This wall closes the back of a balance's glass weighing chamber and carries everything above it. Measure up from the plinth, sideways from the centre plane, and forward from the wall's own back plane.
- Stands on the plinth on two M4 screws, 72 mm out and 18 mm forward.
- Holds two rails that reach forward with nothing under their front ends. Their inner faces are 80 mm out, each over a 2 mm hinge plate. At 257 mm up: M3 screws at 13 and 28 mm forward, 3 mm dowels at 5 and 36 mm. Each rail brings a moment of 0.7 N m.
- Chamber face 43 mm forward; more depth is welcome low down, behind the pan.
- Glass doors slide past, 90.5 mm out. Their handles' screws, 40 and 92 mm up, stand 7 mm in from the glass. With a door fully open, their 10 mm heads reach back to 32 mm forward. The lid lies at 265 mm.
- A flat cover closes the back: four M3 screws, 50 mm out, at 40 and 240 mm up.
- 3,000 a year.

The rails need two flat, parallel seats on a light, stiff box, which suits a die casting in A380. It has a 2.5 mm front skin and a rim about 3 mm thick, and it is open at the back. The rail and plinth screws go in from inside, and the cover hides them.

The die needs 1.5 degrees of draft, which over 43 mm would set seats and foot 1.1 mm out of true. So both are cast up to 1.4 mm proud and milled, the seats to 78 mm from the centre plane. Above 241 mm the wall steps in to make room for the rails.

Each rail's moment puts about 0.7 / 0.031 = 23 N on its dowels, little for holes in 2.2 to 3.0 mm of metal. Below about 190 mm the face is set back 13 mm at the sides and 21 mm in the middle, which gives the extra depth behind the pan. At the sides it also clears the door handles' screws, by 2 mm; a face left at 43 mm would stop the doors 11 mm short of fully open.

The part in FreeCAD (millimetres):

```python
"""Rear wall. The plinth is at z = 90 and the wall's back plane at y = 130; forward is -y."""

import FreeCAD as App
import Part
from FreeCAD import Vector
from math import radians, tan

SIDES = (-1, 1)
XY = App.Placement()
XZ = App.Placement(Vector(), App.Rotation(Vector(1, 0, 0), 90))  # normal -y
YZ = App.Placement(Vector(), App.Rotation(Vector(1, 1, 1), 120))  # x along y, normal +x


def pairs(x, *ys):
    return [(s * x, y) for y in ys for s in SIDES]


PLINTH = 90
HALF = 115
TAPPED = 5.5
DOWEL = 3
FIT = 0.02
RAIL_X = 80
RAIL_Z = 360
SLIDE_Z = 347
RAIL_SCREWS = (102, 117)
RAIL_DOWELS = (94, 125)
WALL_HALF, WALL_FACE, WALL_BAY, WALL_BACK, WALL_STEP, SHOULDER, WALL_TOP = 89.5, 87, 100, 130, 280, 331, 354
WALL_DRAFT, WALL_STOCK, FOOT_PAD, HEAD_PAD, SEAT_CUTTER, SEAT_END = 1.5, 1.4, 1.4, 0.5, 12, 338
WALL_SCREWS, COVER_SCREWS = pairs(72, 112), pairs(50, 130, 330)
HINGE_T = 2
HEAD_X = RAIL_X - HINGE_T


def posts(points, d, z0, z1, draft=0, on=XY):
    """Bosses or holes, d across at z0, that widen by their draft toward z1."""
    h = z1 - z0
    shapes = []
    for x, y in points:
        if draft:
            post = Part.makeCone(d / 2, d / 2 + h * tan(radians(draft)), h, Vector(x, y, z0))
        else:
            post = Part.makeCylinder(d / 2, h, Vector(x, y, z0))
        shapes.append(post.transformed(on.toMatrix()))
    return shapes


def across(points, half=150):
    """A side view (y, z), drawn out to both sides."""
    corners = [Vector(-half, y, z) for y, z in points]
    return Part.Face(Part.makePolygon(corners + corners[:1])).extrude(Vector(2 * half, 0, 0))


def both(points):
    return points + [(-x, y) for x, y in reversed(points)]


def wall_body(wall):
    """The rear wall as cast, or what lies a wall inside it."""
    foot, head = PLINTH - WALL_STOCK + FOOT_PAD * bool(wall), HEAD_X + WALL_STOCK - HEAD_PAD * bool(wall)

    def outline(inset, y):
        side, top = WALL_HALF - inset, SHOULDER - inset
        points = both([(side, foot + inset), (side, top), (head - inset, top), (head - inset, WALL_TOP - inset)])
        corners = [Vector(x, y, z) for x, z in points]
        return Part.makePolygon(corners + corners[:1])

    inset, face = 1.2 * wall, WALL_FACE + wall
    lean = (WALL_BACK - face) * tan(radians(WALL_DRAFT))
    body = Part.makeLoft([outline(inset, WALL_BACK), outline(inset + lean, face)], True, True)

    # the hollowed bay under the step
    y = WALL_BAY + wall
    edge = Part.makePolygon([Vector(*p) for p in both([(83, y), (95, y), (95, 70)])])
    arc = Part.Arc(Vector(-83, y), Vector(0, y + 8), Vector(83, y)).toShape()
    bay = Part.Face(Part.Wire(edge.Edges + [arc])).extrude(Vector(0, 0, SHOULDER))
    sill, step = PLINTH + 2.5 - wall, WALL_STEP + 1.2 * wall
    bay = bay.common(across([(WALL_FACE - 13, sill - 0.5), (WALL_FACE + 26, sill + 1), (WALL_FACE + 26, step - 18), (WALL_FACE - 13, step + 9)]))
    return body.cut(bay)


def wall_casting():
    wall = wall_body(0).cut(wall_body(2.5))
    bosses = Part.makeCompound(posts(COVER_SCREWS, 6, -WALL_BACK, -WALL_FACE, 1, on=XZ))
    return wall.fuse(bosses.common(wall_body(1))).removeSplitter()


def seat(x):
    """The cutter's path beside the head, with its round end at the bottom."""
    r = SEAT_CUTTER / 2
    left, right = Vector(x - r, 0, SEAT_END), Vector(x + r, 0, SEAT_END)
    end = Part.Arc(left, Vector(x, 0, SEAT_END - r), right).toShape()
    sides = Part.makePolygon([right, Vector(x + r, 0, RAIL_Z), Vector(x - r, 0, RAIL_Z), left])
    return Part.Face(Part.Wire([end] + sides.Edges)).extrude(Vector(0, WALL_BACK, 0))


wall = wall_casting()
wall = wall.cut(Part.makeBox(300, 200, PLINTH, Vector(-150, 0, 0)))
wall = wall.cut([seat(s * (HEAD_X + SEAT_CUTTER / 2)) for s in SIDES])
wall = wall.cut(posts([(y, SLIDE_Z) for y in RAIL_SCREWS], 3.4, -HALF, HALF, on=YZ))
wall = wall.cut(posts([(y, SLIDE_Z) for y in RAIL_DOWELS], DOWEL - FIT, -HALF, HALF, on=YZ))
wall = wall.cut(posts(WALL_SCREWS, 4.5, PLINTH, PLINTH + 5))
wall = wall.cut(posts(COVER_SCREWS, 3, -WALL_BACK, TAPPED - WALL_BACK, on=XZ))

result = wall.removeSplitter()
Part.show(result)
```
